After a servo motor's stator is wound, each of its twelve slots is still open toward the rotor, and the two coils in it face each other across a bare lane. One part per slot has to close the mouth and keep the coils apart; that makes 240,000 a year.

Distances are from the motor's axis along a tooth; neighbouring teeth stand 30° apart. The mouth is 3 mm wide. Plastic linings cover the tooth shoes right up to it, with their surface at 40.05 mm. The coils begin at 40.88 mm and the outer lining at 52.95 mm. The lane between the coils is 2.9 mm wide. The core is 50 mm long and the linings stand 2.2 mm beyond each end.

The part slides in lengthwise and is then varnished. It sees 220 V and up to 155 °C.

A T-shaped section does both jobs: its head shuts the mouth, its blade parts the coils. PPS-GF40 bears the 155 °C and moulds cheaply in these numbers.

The head is 0.8 mm thick, which just fits between shoe lining and coil with 0.03 mm to spare. It is a shallow roof with 15° slopes, so each half lies flat on its own tooth's lining. It laps each lining by 2.4 mm, which makes a long path for leakage from copper to iron.

The blade is 1.3 mm thick at its root and leaves about 0.8 mm to each coil, enough to slide past uneven turns. It thins by 1° a side for the mould. The root is rounded 0.6 mm, and the blade's outer end corners 1.5 mm, so that they do not catch a wire. At 54.4 mm the head is as long as core and linings together.

The model, in FreeCAD:

```python
"""Slot wedge. Pushed into the needle's lane after winding; its blade parts the two coils."""

import FreeCAD as App
import Part
from FreeCAD import Vector
from math import cos, radians, sin, tan

DRAFT = 1
SHEET, SHEETS = 0.5, 100
STACK_L = SHEET * SHEETS
SLOTS = 12
HALF_SLOT = 180 / SLOTS
TOOTH_W, SHOE_U, YOKE_U = 10, 39, 54  # U runs outwards along a tooth
SLOT_MOUTH = 3
CUFF = 2.2
CHEEK_T = 1.05
WEDGE_T = 0.8
WEDGE_LAP = 2.4
WEDGE_BLADE_T = 1.3
WEDGE_NOSE_R = 1.5
WEDGE_ROOT_R = 0.6
WEDGE_L = STACK_L + 2 * CUFF
WEDGE_TOP_U = SHOE_U + CHEEK_T + WEDGE_T
COIL_OUT_U = YOKE_U - CHEEK_T


def lean(depth, angle=DRAFT):
    return depth * tan(radians(angle))


def slot_corners():
    """One half of a slot, for the tooth along +X: lip, shoe corner, yoke corner, middle of the slot's floor."""
    lip = lean(SHOE_U, HALF_SLOT) - SLOT_MOUTH / 2 / cos(radians(HALF_SLOT))
    return [(SHOE_U, lip), (SHOE_U, TOOTH_W / 2), (YOKE_U, TOOTH_W / 2), (YOKE_U, lean(YOKE_U, HALF_SLOT))]


def in_slot(u, v):
    """A point beside a tooth, as it lies in the slot along +X."""
    c, s = cos(radians(HALF_SLOT)), sin(radians(HALF_SLOT))
    return u * c + v * s, v * c - u * s


WEDGE_RIDGE = WEDGE_TOP_U / cos(radians(HALF_SLOT))


def wedge_head():
    """A shallow roof in the slot along +X, which laps the insulators on both shoes and shuts the mouth."""
    under, edge = WEDGE_TOP_U - WEDGE_T, slot_corners()[0][1] - WEDGE_LAP
    half = [in_slot(under, edge), in_slot(WEDGE_TOP_U, edge)]
    points = [(under / cos(radians(HALF_SLOT)), 0), *half, (WEDGE_RIDGE, 0), *[(x, -y) for x, y in half[::-1]]]
    return Part.Face(Part.makePolygon([Vector(x, y, 0) for x, y in points + points[:1]]))


def blade_section(x, inset):
    """The blade's outline across X, drawn in by inset on every side."""
    y, z = WEDGE_BLADE_T / 2 - inset, (WEDGE_L - 2) / 2 - inset
    mid = WEDGE_L / 2
    corners = [(-y, mid - z), (y, mid - z), (y, mid + z), (-y, mid + z), (-y, mid - z)]
    return Part.makePolygon([Vector(x, b, c) for b, c in corners])


root, tip = WEDGE_RIDGE - WEDGE_T / 2, COIL_OUT_U / cos(radians(HALF_SLOT)) - 0.3
wedge = Part.makeLoft([blade_section(root, 0), blade_section(tip, lean(tip - root))], True, True)
nose = [e for e in wedge.Edges if e.CenterOfMass.x > tip - 0.01 and e.Length < WEDGE_BLADE_T]
wedge = wedge.makeFillet(WEDGE_NOSE_R, nose)
wedge = wedge.fuse(wedge_head().extrude(Vector(0, 0, WEDGE_L)))
# The seam where the blade stands on the roof
seam = [
    e for e in wedge.Edges
    if root < e.CenterOfMass.x < WEDGE_RIDGE and 0.1 < abs(e.CenterOfMass.y) < WEDGE_BLADE_T / 2
]
wedge = wedge.makeFillet(WEDGE_ROOT_R, seam)

result = wedge
Part.show(result)
```
